Give the release strip of a plug-in power module a comfortable end for the thumb. It must be blue, the switch's sign for air entering at the front.

The strip is hardened steel, 14 wide and 0.7 thick. From the middle of the module's front (x across, y rearward, z toward the latch side, mm), its mid-plane is at z 35.6 and it ends at y −13.4. It has two 2.5 holes at x ±4, y −10.75. Behind, it turns up at y −4.9 to −5.6.

A cord connector below may reach z 33.7 and must still seat. During assembly the front cover passes over the tab; its mouth is 16.6 wide and ends at z 41.6. The thumb pushes toward −z, normally with 15 N and at worst 50 N. Quantity: 20,000 a year, used indoors.

Moulding the tab straight over the strip needs no screw or glue, and plastic flowing through the two holes locks it on. Blue PC-ABS gives the colour without paint.

The tab is 16 wide, 8.5 long and 3.2 thick. It covers the strip by 1 at each side, 1.6 at the tip and 1.25 above and below. Its underside is at z 34.0, just clear of the tallest connector, and it passes the cover's mouth with 0.3 a side.

The mould parts in the strip's plane. A 2 mm pin from each half holds the steel during injection and leaves a small hole in each face. The front corners have a 1.8 radius and the rims 0.4. A dish 0.2 deep marks where the thumb goes.

CAD program (FreeCAD, mm):

```python
"""Thumb tab."""

import math

import FreeCAD as App
import Part
from FreeCAD import Vector

BLADE_T, BLADE_BEND = 0.7, 1.1  # strip and inner bend radius
BLADE_NOSE = 14
CRANK_Y, BLADE_TIP = -5.6, -13.4
TAB_W, TAB_T, TAB_Z, TAB_YS = 16, 3.2, 35.6, (-15, -6.5)
TAB_Y = sum(TAB_YS) / 2


def make_blade():
    """The cranked end of the blade, which the tab is moulded around."""
    t = BLADE_T
    outer = BLADE_BEND + t
    bend_y, bend_z = CRANK_Y - BLADE_BEND, TAB_Z - t / 2 + outer

    def point(y, z):
        return Vector(-BLADE_NOSE / 2, y, z)

    def bend_middle(radius):
        d = radius * math.sqrt(0.5)
        return point(bend_y + d, bend_z - d)

    tip_low = point(BLADE_TIP, TAB_Z - t / 2)
    outer_start = point(bend_y, TAB_Z - t / 2)
    outer_end = point(CRANK_Y + t, bend_z)
    top_outer = point(CRANK_Y + t, TAB_Z + 2)
    top_inner = point(CRANK_Y, TAB_Z + 2)
    inner_start = point(CRANK_Y, bend_z)
    inner_end = point(bend_y, TAB_Z + t / 2)
    tip_high = point(BLADE_TIP, TAB_Z + t / 2)
    outline = [
        Part.LineSegment(tip_low, outer_start),
        Part.Arc(outer_start, bend_middle(outer), outer_end),
        Part.LineSegment(outer_end, top_outer),
        Part.LineSegment(top_outer, top_inner),
        Part.LineSegment(top_inner, inner_start),
        Part.Arc(inner_start, bend_middle(BLADE_BEND), inner_end),
        Part.LineSegment(inner_end, tip_high),
        Part.LineSegment(tip_high, tip_low),
    ]
    wire = Part.Wire([g.toShape() for g in outline])
    blade = Part.Face(wire).extrude(Vector(BLADE_NOSE, 0, 0))
    keys = [
        Part.makeCylinder(1.25, 2 * t, Vector(x, TAB_Y, TAB_Z - t))
        for x in (-4, 4)
    ]
    return blade.cut(keys)  # the tab's plastic keys through these


def is_upright(edge):
    return abs(edge.tangentAt(edge.FirstParameter).z) > 0.9


tab = Part.makeBox(
    TAB_W,
    TAB_YS[1] - TAB_YS[0],
    TAB_T,
    Vector(-TAB_W / 2, TAB_YS[0], TAB_Z - TAB_T / 2),
)
front = [
    e for e in tab.Edges if is_upright(e) and e.CenterOfMass.y < TAB_YS[0] + 0.01
]
tab = tab.makeFillet(1.8, front)
back = [
    e for e in tab.Edges if is_upright(e) and e.CenterOfMass.y > TAB_YS[1] - 0.01
]
tab = tab.makeFillet(0.7, back)
tab = tab.makeFillet(0.4, [e for e in tab.Edges if not is_upright(e)])

# thumb dish
dish_w, dish_l = TAB_W - 3, TAB_YS[1] - TAB_YS[0] - 2.4
dish_z = TAB_Z + TAB_T / 2 - 0.2
dish = Part.makeBox(
    dish_w, dish_l, 1, Vector(-dish_w / 2, TAB_Y - dish_l / 2, dish_z)
)
dish = dish.makeFillet(1, [e for e in dish.Edges if is_upright(e)])
dish = dish.makeChamfer(
    0.2, [e for e in dish.Edges if e.CenterOfMass.z < dish_z + 0.01]
)
tab = tab.cut(dish)

# left by the pins that hold the blade in the mould
pins = Part.makeCylinder(1, 2 * TAB_T, Vector(0, TAB_Y, TAB_Z - TAB_T))
tab = tab.cut(pins)

result = tab.cut(make_blade())
Part.show(result)
```
